Each motor of a ducted drone is fed by three wires of 1.7 mm diameter, lying side by side at 1.8 mm pitch on a flat strut. They pass under the propeller, in its full air stream, and must be kept down and guarded against scuffs.

Measured from the motor's axis along the strut, the motor's spinning bell reaches out to 14.2 mm, and the duct wall begins at 46.5 mm. The strut is 7.8 mm wide. Blades pass more than 13 mm above it. Technicians want to see the wires without taking anything off, and to be able to remove the piece for a motor change. There is no load beyond the air and the wires' own spring. We use 20,000 a year.

The section is the same from end to end, so I extrude a channel in clear polycarbonate and saw it to length. That needs no mould, and the wires stay in view.

The three wires take up 2 × 1.8 + 1.7 = 5.3 mm. Inside, the channel is 5.6 mm wide and 2 mm high, which leaves 0.3 mm each way. With 1 mm walls it measures 7.6 × 3 mm and stays within the strut's width. Keeping it low leaves the air stream as open as possible, and the upper edges are bevelled by 0.5 mm.

At 30.5 mm long it runs from 15 to 45.5 mm from the motor's axis, 0.8 mm clear of the bell and 1 mm short of the duct wall. Its two flat feet are stuck to the strut with adhesive tape, so it peels off for repairs.

The model, in build123d:

```python
"""Wire cover. It runs along x from its end nearest the motor, 15 mm from the motor's axis; z = 0 lies on the strut."""

from build123d import *

COVER_W = 7.6
COVER_H = 3
COVER_WALL = 1
COVER_L = 30.5


def across(half):
    """The corners of a whole outline from those of its +x half."""
    return half + [(-x, y) for x, y in reversed(half) if x]


def outline(points, radius=0, plane=Plane.XY):
    """A polygon with rounded corners."""
    turns = lambda a, b, c: abs((b[0] - a[0]) * (c[1] - b[1]) - (b[1] - a[1]) * (c[0] - b[0])) > 1e-6
    corners = [b for a, b, c in zip(points[-1:] + points[:-1], points, points[1:] + points[:1]) if turns(a, b, c)]
    if sum(a[0] * b[1] - a[1] * b[0] for a, b in zip(corners, corners[1:] + corners[:1])) < 0:
        corners.reverse()
    with BuildSketch(plane) as sketch:
        Polygon(*corners, align=None)
        if radius:
            fillet(sketch.vertices(), radius)
    return sketch.sketch


COVER_SECTION = across([(0, COVER_H - COVER_WALL), (COVER_W / 2 - COVER_WALL, COVER_H - COVER_WALL), (COVER_W / 2 - COVER_WALL, 0), (COVER_W / 2, 0),
                        (COVER_W / 2, COVER_H - 0.5), (COVER_W / 2 - 0.5, COVER_H), (0, COVER_H)])

with BuildPart() as part:
    extrude(outline(COVER_SECTION, plane=Plane.YZ), COVER_L)

result = part.part
```
